- Pulls one corner of a server cooler down onto its socket, and stays on the cooler when undone.
- Runs on an M4 post, which comes up through a 5 mm hole in a steel frame. The nut bears on the frame with 250 N for years, at up to 70 °C.
- The post should bottom in the nut, so that the socket's springs set the load.
- Driver: T30 from above, 0.9 N m.
- A cage round it has a 9.8 mm wide room, 7.5 mm high over the frame, then an 8.7 mm bore. The nut must turn freely and rise 5 mm in the cage without escaping.
- The cage's tallest point is 11.5 mm over the frame. A wire may cross 25.9 mm over the frame while the nut is up.
- Cost matters: 200,000 a year.

A metal nut this tall would be turned and then broached for the driver. Moulding gives sleeve, flange and socket in one shot. PPS with 40% glass is stiff enough when warm: the flange carries 250 N on 50 mm², or 5 MPa. PEEK would cost several times more. Creep at the thread is to be tested.

The flange is 9.4 mm across and 2.5 mm thick, so it rises 5 mm and then catches under the cage's bore. The 8.3 mm sleeve above it turns with 0.2 mm of play and tapers by 0.6° for the mould.

At 19.5 mm tall, its socket opens 8 mm above the cage, yet passes under the wire when lifted. The T30 socket is 4.5 mm deep. Below the rounded rim its thinnest wall is about 1.2 mm, and 0.9 N m puts some 12 MPa of shear there.

The M4 thread, tapped after moulding, runs 10 mm up from a countersunk mouth and ends at a 3.3 mm bore, where the post bottoms.

The part in FreeCAD (millimetres):

```python
"""Nut. A tall sleeve nut; its flange clamps the frame and keeps it captive."""

import math

import FreeCAD as App
import Part
from FreeCAD import Vector

NUT_D, NUT_H, DRAFT, BLEND = 8.3, 19.5, 0.6, 0.4
FLANGE_D, FLANGE_H = 9.4, 2.5
T30_A, T30_B, T30_FLANK, T30_LOBE, T30_DEPTH = 5.6, 4.05, 5.1, 9, 4.5  # socket to ISO 10664, size 30
THREAD_D = 4
THREAD_L = 10
BORE_D = 3.3
LEAD_IN_D = 4.6
bored = True


def polar(d, angle):
    return Vector(d / 2 * math.cos(math.radians(angle)), d / 2 * math.sin(math.radians(angle)), NUT_H)


lobe = [(T30_FLANK, -T30_LOBE), (T30_A, 0), (T30_FLANK, T30_LOBE), (T30_B, 30), (T30_FLANK, 60 - T30_LOBE)]

sleeve_h = NUT_H - FLANGE_H
top_r = NUT_D / 2 - sleeve_h * math.tan(math.radians(DRAFT))
sleeve = Part.makeCone(NUT_D / 2, top_r, sleeve_h, Vector(0, 0, FLANGE_H))
top_edges = [e for e in sleeve.Edges if e.BoundBox.ZMin > NUT_H - 0.01]
sleeve = sleeve.makeFillet(BLEND, top_edges)
nut = Part.makeCylinder(FLANGE_D / 2, FLANGE_H).fuse(sleeve)

arcs = []
for a in range(0, 360, 60):
    spots = [polar(d, a + turn) for d, turn in lobe]
    arcs.append(Part.Arc(spots[0], spots[1], spots[2]).toShape())
    arcs.append(Part.Arc(spots[2], spots[3], spots[4]).toShape())
socket = Part.Face(Part.Wire(arcs)).extrude(Vector(0, 0, -T30_DEPTH))
nut = nut.cut(socket)

if bored:
    nut = nut.cut(Part.makeCylinder(BORE_D / 2, NUT_H))
    thread = Part.makeCylinder(THREAD_D / 2, THREAD_L)
    lead_in = Part.makeCone(LEAD_IN_D / 2, 0, LEAD_IN_D / 2)
    nut = nut.cut(thread.fuse(lead_in))

result = nut
Part.show(result)
```
